Where a conveyor curve's round belt runs onto its pulley, a finger could be drawn in. This guard fills the space between pulley, belt and head. Distances are from the head's face and the shaft's axis.

- Head: flat face with two M5 threads, 12 mm deep, 30 mm each side of the axis at its level.
- Shaft: turns inside a 25 mm tube, which may turn too.
- Pulley: 100 mm across, from 22.3 to 39.3 mm off the face, with a 25 mm hub that starts at 18.8 mm.
- Belt: 9.6 mm thick; its strands run level, centred 49 mm above and below the axis, toward the deck's edge 65 mm away.
- It touches nothing that moves, in either running direction.
- Hand pressure only; dry, indoors.
- 1,200 a year.

The shape is a drum beside the pulley with a wedge reaching out between the strands and a wing beside each strand. All come as one hollow moulding in PA6, open toward the head, with 2.5 mm walls and 1° of draft.

The drum is 85 mm across and 20.5 mm high, so it stops 1.8 mm short of the pulley. Its 29 mm bore clears tube and hub by 2 mm. The wedge is 39 mm high, almost the pulley's far face, and ends 0.5 mm from the deck. It keeps about 2 mm from each strand and 1.5 mm from the rim.

I start the wedge 39 mm from the axis. Its tips are then about 9 mm thick, room for two walls and a core between them. Beyond the tips the gap between rim and belt is 13 mm at its mouth and narrows from there. With drum and wedge alone it would lie open on the pulley's far side, with the belt less than 4 mm in, so a fingertip could reach the nip. On the head's side nearly 8 mm would be open between the drum's edge and the belt.

So both sides are covered from the wedge's end to 20 mm from the axis, and 50 mm above and below it. Flat covers that clear the pulley would leave about 5 mm beside the belt, and ISO 13857 wants a slot that wide to be 10 mm from the nip. A slot of up to 4 mm may be 2 mm away, so the covers step in toward the belt wherever the rim leaves room. The rim meets the belt's underside, 44.2 mm up, at √(50² − 44.2²) = 23.4 mm from the axis, which puts the nip about 3 mm inside their edges.

On the head's side the wings do this. They stand 23 mm high, 3 mm from the belt, and drop to the drum's height beside the pulley.

On the far side it takes a plate, screwed on after pulley and belt. That is a piece of its own, which I ask of the designer of the curve's plates: aluminium, 5 mm thick, 44 mm long and 100 mm high, lying on the wedge from 20 to 64 mm off the axis. A pocket 2 mm deep, with a radius of 51.5 mm about the axis, makes room for the pulley. That leaves 39 + 2 − 39.3 = 1.7 mm to the pulley and 39 − 35.6 = 3.4 mm to the belt. The curve must not run without this plate, and both sides still need a test finger.

Two bosses carry countersunk M5 screws. Two more inside the wedge, 54 mm out from the axis and 32 mm above and below it, take the plate's screws. These are countersunk 4 x 14 mm thread-forming screws, which reach 9 mm into the PA6.

The model, in FreeCAD:

```python
"""Pulley guard."""

import math

import FreeCAD as App
import Part
from FreeCAD import Vector

CLEAR = {3: 3.4, 4: 4.5, 5: 5.5, 6: 6.6, 8: 9}  # clearance holes, ISO 273 medium
SINK = 2.24  # countersink over thread size, ISO 10642
BOSS_D = 9
FLANGE_PCD = 60
MOULD_DRAFT = 1
WALL_LEAN = 0.3
PULLEY_D = 100
GUARD_R, GUARD_H, GUARD_WALL, GUARD_BORE = 42.5, 20.5, 2.5, 29
FILLER_H, FILLER_L, FILLER_TIP, FILLER_GAP = 39, 64.5, 39, 1.5
WING_FROM, WING_R, WING_H = 20, 50, 23  # the wings' tops stay 3 mm from the belt
PLATE_X, PLATE_PITCH, PLATE_DRILL, PLATE_BOSS = 54, 64, 3.2, 10  # 4 mm thread-forming screws for the plate on the far side
Z = Vector(0, 0, 1)


def drafted_block(z, height, bottom, top):
    """A block with leaning sides; bottom and top are each (low x, high x, half the width in y)."""
    x1, x2, y = bottom
    top_x1, top_x2, top_y = top
    wedge = Part.makeWedge(x1, z, -y, -top_y, top_x1, x2, z + height, y, top_y, top_x2)
    return wedge.rotated(Vector(0, 0, 0), Vector(1, 0, 0), 90)


def guard_body(wall):
    """The guard's outside, or with a wall its hollow: a drum beside the pulley, a wedge between the strands and a wing beside each."""
    slope = math.tan(math.radians(MOULD_DRAFT))
    radius, length, height = GUARD_R - wall, FILLER_L - wall, FILLER_H - wall
    room_z = GUARD_H - wall
    room_lean = FILLER_H * slope

    lean = height * slope
    drum = Part.makeCone(radius, radius - lean, height, Vector(0, 0, 0), Z, 180)
    drum = drum.rotated(Vector(0, 0, 0), Z, 90)  # the half away from the wedge
    wedge = drafted_block(0, height, (0, length, radius), (0, length - lean, radius - lean))
    body = drum.fuse(wedge).removeSplitter()

    tip = FILLER_TIP + wall
    body = body.cut(drafted_block(
        room_z, FILLER_H,
        (-tip, tip, PULLEY_D),
        (-tip - room_lean, tip + room_lean, PULLEY_D + room_lean),
    ))

    # the wings, which the pulley's room then cuts down to the drum's height
    lean = (WING_H - wall) * slope
    start, width = WING_FROM + wall, WING_R - wall
    wings = drafted_block(
        0, WING_H - wall,
        (start, length, width),
        (start + lean, length - lean, width - lean),
    )
    body = body.fuse(wings).removeSplitter()

    room_r = PULLEY_D / 2 + FILLER_GAP + wall
    room = Part.makeCone(room_r, room_r + room_lean, FILLER_H, Vector(0, 0, room_z), Z)
    room = room.rotated(Vector(0, 0, 0), Z, 180)  # keeps the seam clear of the wedge
    return body.cut(room).removeSplitter()


outside, hollow = guard_body(0), guard_body(GUARD_WALL)
guard = outside.cut(hollow)

for x in (-FLANGE_PCD / 2, FLANGE_PCD / 2):
    boss = Part.makeCone(BOSS_D / 2, BOSS_D / 2 + 0.5, GUARD_H - GUARD_WALL, Vector(x, 0, 0), Z)
    flare = Part.makeCone(BOSS_D / 2, BOSS_D / 2 + 2, 2, Vector(x, 0, GUARD_H - GUARD_WALL - 2), Z)
    guard = guard.fuse(boss.fuse(flare)).removeSplitter()
    guard = guard.cut(Part.makeCone(CLEAR[5] / 2, CLEAR[5] / 2 + WALL_LEAN, GUARD_H, Vector(x, 0, 0), Z))
    sink_r = SINK * 5 / 2  # at 90 degrees also the countersink's depth to its point
    guard = guard.cut(Part.makeCone(0, sink_r, sink_r, Vector(x, 0, GUARD_H - sink_r), Z))

guard = guard.cut(Part.makeCylinder(GUARD_BORE / 2, GUARD_H + 1))

for y in (-PLATE_PITCH / 2, PLATE_PITCH / 2):  # bosses for the plate's screws
    boss = Part.makeCone(
        BOSS_D / 2, BOSS_D / 2 + WALL_LEAN, PLATE_BOSS,
        Vector(PLATE_X, y, FILLER_H - GUARD_WALL - PLATE_BOSS), Z,
    )
    drill = Part.makeCone(
        (PLATE_DRILL - WALL_LEAN) / 2, PLATE_DRILL / 2, PLATE_BOSS + 1,
        Vector(PLATE_X, y, FILLER_H - PLATE_BOSS - 1), Z,
    )
    guard = guard.fuse(boss).removeSplitter().cut(drill)

result = guard.removeSplitter()
Part.show(result)
```
